Sheet panels close the bays of a machine bed. At each end of a panel, one part gives its two screws something to hold in.

1. The panel is 2 mm steel. Its two M6 x 10 button screws stand 220 mm apart, one above the other, 15 mm from the leg's side face.
2. The leg is a steel tube with a 5 mm wall. The part is carried by that side face alone.
3. The panel's back lies flat against the part. Folds along the panel's top and bottom leave 298 mm of flat height between them, centred on the screws.
4. Loads: half a panel's weight, about 50 N, and a kick of 300 N square to the panel.
5. Panels come off for service, by a fitter who can't reach behind them.
6. 1800 a year.

Nobody can hold a nut behind the panel, so the thread must be in the part itself. A 6 mm thick bar gives M6 six full turns, and the 10 mm screw, less 2 mm of panel, passes right through.

The bar is 30 mm wide, which puts the screws on its centre line when one edge is welded to the leg. It is 260 mm long: 20 mm beyond each screw, and 19 mm clear of the panel's folds at each end. A kick of 300 N at 15 mm from the weld bends the root by 4500 N mm; over 260 x 6²/6 = 1560 mm³ that is 3 MPa.

S235 flat of 30 x 6 is a stock size, so the saw makes the whole outline. The two threads are tapped through in a jig after welding, which takes out any pull of the weld on their position.

The model, in FreeCAD:

```python
"""Panel tab."""

import FreeCAD as App
import Part
from FreeCAD import Vector

Y = Vector(0, 1, 0)
TAB = (30, 6, 260)  # welded behind the panels' ends
TAB_SCREW_PITCH = 220
TAB_SCREW_D = 6

piece = Part.makeBox(*TAB, Vector(-TAB[0] / 2, -TAB[1] / 2, -TAB[2] / 2))
holes = [
    Part.makeCylinder(TAB_SCREW_D / 2, TAB[1], Vector(0, -TAB[1] / 2, z), Y)
    for z in (-TAB_SCREW_PITCH / 2, TAB_SCREW_PITCH / 2)
]

result = piece.cut(holes)
Part.show(result)
```
